Behind a toy's face two translucent eyes, each about 22 wide and 30 high and reaching from 14 to 36 mm off the middle, must be held in their windows against a push of 110 N on either one, and lit evenly by one 3 mm lamp each. In the face's front view, with depth measured forward from the head's seam, four bosses for 2.2 mm screws end 17 mm deep at (±8, 123.5) and (±8, 132.5), the lamps stand at (±24, 126) and are put in from behind, and the backs of the eyes follow the face 2.9 mm under its skin; solder pins of a board below reach 13.8 mm deep. One is needed per toy, 100,000 a year.

A single white ABS moulding can hold both eyes and both lamps. Each eye gets a tubular well that follows its outline, with a rim cut to the eye's curved back, 0.1 mm behind it. The white walls spread the light and keep it from the other eye.

The screws all sit near the middle, so a pushed eye bends the bridge. About 16.7 mm from eye to screw gives 110 · 16.7 = 1,840 N mm. The 2 mm plate alone would be far too weak, so three ribs, 10 mm high and 1.2 thick, run across it between the wells: 3 · 1.2 · 10²/6 = 60 mm³, or 31 MPa without counting the plate. ABS yields at about 40, so this is to be tested.

The plate spans 15 to 17 mm deep, against the bosses and 1.2 clear of the board's pins. Its back is flat. The lamps enter 3.2 mm holes there until their flanges stop them, and are glued, as nothing else keeps them from dropping out backward.

The model, in CadQuery:

```python
"""Eye frame. Two light wells on one plate: they carry the lamps, and keep the eyes in their windows."""

import math
import cadquery as cq

DRAFT, BOSS_DRAFT = 1.5, 0.7  # degrees
GAP = 0.1  # between mouldings that lie against each other
FIT = 0.2  # play of spigots, sockets and glued seats
CLEAR_D = 2.4
HEAD = ((77.5, 0, 0, 0, 0, 2.3), (80, -23.5, 23.5, 31.5, 20.5, 2.4), (86, -35.5, 35.5, 45, 28.5, 2.5), (96, -42.5, 42.5, 47.5, 31.5, 2.7),
        (110, -42.5, 42.5, 40, 30.5, 2.8), (125, -40.5, 40.5, 38, 29.5, 2.9), (139, -36.5, 36.5, 34, 26, 2.9), (151, -25, 25, 26.5, 17, 2.8), (159, 0, 0, 0, 0, 2.5))
SNOUT_L, SNOUT_Y, SNOUT_W, SNOUT_UP, SNOUT_DOWN = 13, 111.5, 18.5, 7, 16  # how far it stands out, its level, and how far it spreads
EYE_ARCH = ((14, 120), (13.5, 126), (14, 132.5), (16, 137.7), (20, 140.7), (24.2, 141.4), (28.6, 139.5), (32.6, 134.2), (35, 126.4), (35.7, 119), (35.8, 113.4))  # front view, as (x, y), with y up from the floor
EYE_LID = ((32.3, 112), (28, 111.6), (23, 112.8), (18.5, 115.8))
EYE_BACK = 2.9
EYE_LED, FRAME_Z, FRAME_T, FRAME_SCREWS = (24, 126), 15, 2, ((-8, 123.5), (8, 123.5), (-8, 132.5), (8, 132.5))
FRAME_Y, FRAME_W, FRAME_RIB_T, FRAME_RIB_H, FRAME_RIB_PITCH = 128, 37, 1.2, 10, 9  # the bridge between the light wells, ribbed for a push of 110 N on an eye
LED_D = 3


def tan(degrees):
    return math.tan(math.radians(degrees))


def grown(points, by):
    """A closed outline, moved outward."""
    turning = sum(a[0] * b[1] - a[1] * b[0] for a, b in zip(points, (*points[1:], points[0])))
    out = []
    for i, p in enumerate(points):
        a, b, c = (cq.Vector(*points[k % len(points)]) for k in (i - 1, i, i + 1))
        before, way = (b - a).normalized(), ((b - a).normalized() + (c - b).normalized()).normalized()
        step = math.copysign(1, turning) * by / max(way.dot(before), 0.7)
        out.append((p[0] + way.y * step, p[1] - way.x * step))
    return out


def spline(points):
    return cq.Edge.makeSpline([cq.Vector(*p) for p in points], parameters=[float(i) for i in range(len(points))])


def cornered(points, corner):
    """A closed outline of two smooth curves, which meet at the first point and at the one numbered corner."""
    runs = points[:corner + 1], [*points[corner:], points[0]]
    return cq.Wire.assembleEdges([spline(run) for run in runs])


def ruled(*wires):
    return cq.Solid.makeLoft(list(wires), True)


def stations(rows, count):
    """Evenly spaced rows on a smooth curve through the given ones, round at both ends."""
    keys = [*rows, *((s, b, a, -one, -other, *rest) for s, a, b, one, other, *rest in rows[-2:0:-1])]
    pairs = list(zip(keys, keys[1:] + keys[:1]))
    steps = [math.sqrt((q[0] - p[0]) ** 2 + ((q[1] - p[1]) ** 2 + (q[2] - p[2]) ** 2) / 2) for p, q in pairs]
    rates = [[(v - u) / h for u, v in zip(p, q)] for (p, q), h in zip(pairs, steps)]
    slopes = list(rates)
    for i in list(range(len(keys))) * 30:
        a, b = steps[i - 1], steps[i]
        slopes[i] = [(3 * (b * r + a * s) - b * m - a * n) / (2 * (a + b)) for r, s, m, n in zip(rates[i - 1], rates[i], slopes[i - 1], slopes[(i + 1) % len(keys)])]
    out = []
    for i in range(count):
        s, k = sum(steps[:len(rows) - 1]) * (i + 0.35) / (count - 0.3), 0
        while s > steps[k]:
            s, k = s - steps[k], k + 1
        t, h = s / steps[k], steps[k]
        out.append([(1 + 2 * t) * (1 - t) ** 2 * a + t * (1 - t) ** 2 * h * p + t * t * (3 - 2 * t) * b + t * t * (t - 1) * h * q
                    for a, b, p, q in zip(*pairs[k], slopes[k], slopes[k + 1])])
    return out


def snout(x, y):
    spread = (x / SNOUT_W) ** 2 + ((y - SNOUT_Y) / (SNOUT_UP if y > SNOUT_Y else SNOUT_DOWN)) ** 2
    return SNOUT_L * math.exp(-spread ** 1.5)


def net(depth):
    """Sections across the face, as points that lie depth under its skin. They reach a little past the parting face."""
    count, across = 72, 36
    turns = [math.pi * j / across for j in range(across + 1)]
    points = []
    for s, a, b, height, _, n in stations(HEAD, count):
        section = []
        for t in turns:
            r = (abs(math.cos(t)) ** n + math.sin(t) ** n) ** (-1 / n)
            rise = r * math.sin(t)
            u = (a + b) / 2 + (b - a) / 2 * r * math.cos(t) * (1 - tan(DRAFT) * rise)
            section.append(cq.Vector(u, s, height * rise + snout(u, s) * rise ** 2))
        points.append(section)
    out = []
    for i, section in enumerate(points):
        before, after, moved = points[max(i - 1, 0)], points[min(i + 1, count - 1)], []
        for j, p in enumerate(section):
            normal = (after[j] - before[j]).cross(section[min(j + 1, across)] - section[max(j - 1, 0)]).normalized()
            q = p - normal * depth
            if j in (0, across):
                q = cq.Vector(q.x, q.y, 0)
            moved.append(q - cq.Vector(0, 0, 0.25 * (1 - math.sin(turns[j])) ** 2))
        if i in (0, count - 1):
            y = moved[across // 2].y
            moved = [cq.Vector(q.x, y, q.z) for q in moved]
        out.append([q.toTuple() for q in moved])
    return out


def dome(depth):
    """The solid under the face that lies depth inside the skin."""
    wires = [cq.Wire.assembleEdges([spline(s), cq.Edge.makeLine(cq.Vector(*s[-1]), cq.Vector(*s[0]))]) for s in net(depth)]
    return cq.Solid.makeLoft(wires)


def eye_outline(more, z):
    return cornered([(*p, z) for p in grown([*EYE_ARCH, *EYE_LID], more)], len(EYE_ARCH) - 1)


def heights(points, solid):
    """How high the solid stands at points of the front view."""
    lines = [cq.Edge.makeLine(cq.Vector(*p, 1), cq.Vector(*p, 100)) for p in points]
    return [max(v.Z for v in line.intersect(solid).Vertices()) for line in lines]


def both_sides(solid):
    return cq.Workplane(obj=solid).mirror("YZ", union=True)


front, outline, corner = FRAME_Z + FRAME_T, [*EYE_ARCH, *EYE_LID], len(EYE_ARCH) - 1
outer, inner = grown(outline, -0.3), grown(outline, -1.7)
eye_back = dome(EYE_BACK + GAP)
tops = [min(a, b) for a, b in zip(heights(outer, eye_back), heights(inner, eye_back))]
lands = [cornered([(*p, z) for p, z in zip(points, tops)], corner) for points in (inner, grown(outline, 1))]

wells = both_sides(ruled(eye_outline(-0.1, FRAME_Z), eye_outline(-0.5, 40)))
hollows = both_sides(ruled(eye_outline(-2.1, front), *lands, eye_outline(1, 45)))
bridge = (
    cq.Workplane("XY", origin=(0, FRAME_Y, FRAME_Z))
    .rect(FRAME_W, 2 * FRAME_RIB_PITCH + FRAME_RIB_T + 0.8)
    .extrude(FRAME_T)
)
frame = wells.union(bridge)

more = FRAME_RIB_H * tan(BOSS_DRAFT)
rib = (
    cq.Workplane("XY", origin=(0, FRAME_Y, front))
    .rect(FRAME_W - 1 + 2 * more, FRAME_RIB_T + 2 * more)
    .workplane(offset=FRAME_RIB_H)
    .rect(FRAME_W - 1, FRAME_RIB_T)
    .loft(ruled=True)
)
for k in (-1, 0, 1):
    frame = frame.union(rib.translate((0, k * FRAME_RIB_PITCH, 0)))

led_holes = (
    cq.Workplane("XY", origin=(0, 0, FRAME_Z))
    .pushPoints([EYE_LED, (-EYE_LED[0], EYE_LED[1])])
    .circle((LED_D + FIT) / 2)
    .extrude(FRAME_T)
)
screw_holes = (
    cq.Workplane("XY", origin=(0, 0, FRAME_Z))
    .pushPoints(FRAME_SCREWS)
    .circle(CLEAR_D / 2)
    .extrude(FRAME_T)
)

result = frame.cut(hollows).cut(led_holes).cut(screw_holes)
```
